- A painted column slides up and down through a fixed metal ring. These strips sit on the ring's inner faces, keep column and ring from touching or rattling, and wipe off dust.
- Gap between ring and column: 3.2 mm all round.
- The ring's inner faces are 27 mm high. The narrowest flat is 92 mm wide, and there is one strip on each of the four sides.
- Stroke 330 mm at 60 mm/s, about a hundred times a day.
- They must not scratch paint or need oil. A full seal isn't asked for.
- 400 a year.

Paint rubs along this part for years, so it has to be soft and run dry. Felt does both, and holds dust in its pile where a rubber lip would squeak and drag.

I make it 4 mm thick. In the 3.2 mm gap it is squeezed by 0.8 mm, a fifth, which keeps it in touch on all sides when the column sits a little off centre. At 50 x 12 mm it fits the narrowest flat as well as the others, so one size serves all four sides. It wipes a band 50 mm wide on each side, and leaves open the corners and 21 mm at each end of even the narrowest flat. Dust can stay on the paint and pass there; the brief asks for no full seal.

A simple knife die cuts it from sheet, with 1 mm corners. Glue holds it to the ring, as felt has no strength for screws.

CAD program (CadQuery, mm):

```python
"""Wiper strip."""

import cadquery as cq

WIPER_SIZE = (50, 12, 4)

result = (
    cq.Workplane("XY")
    .box(*WIPER_SIZE, centered=(True, True, False))
    .edges("|Z")
    .fillet(1)
)
```
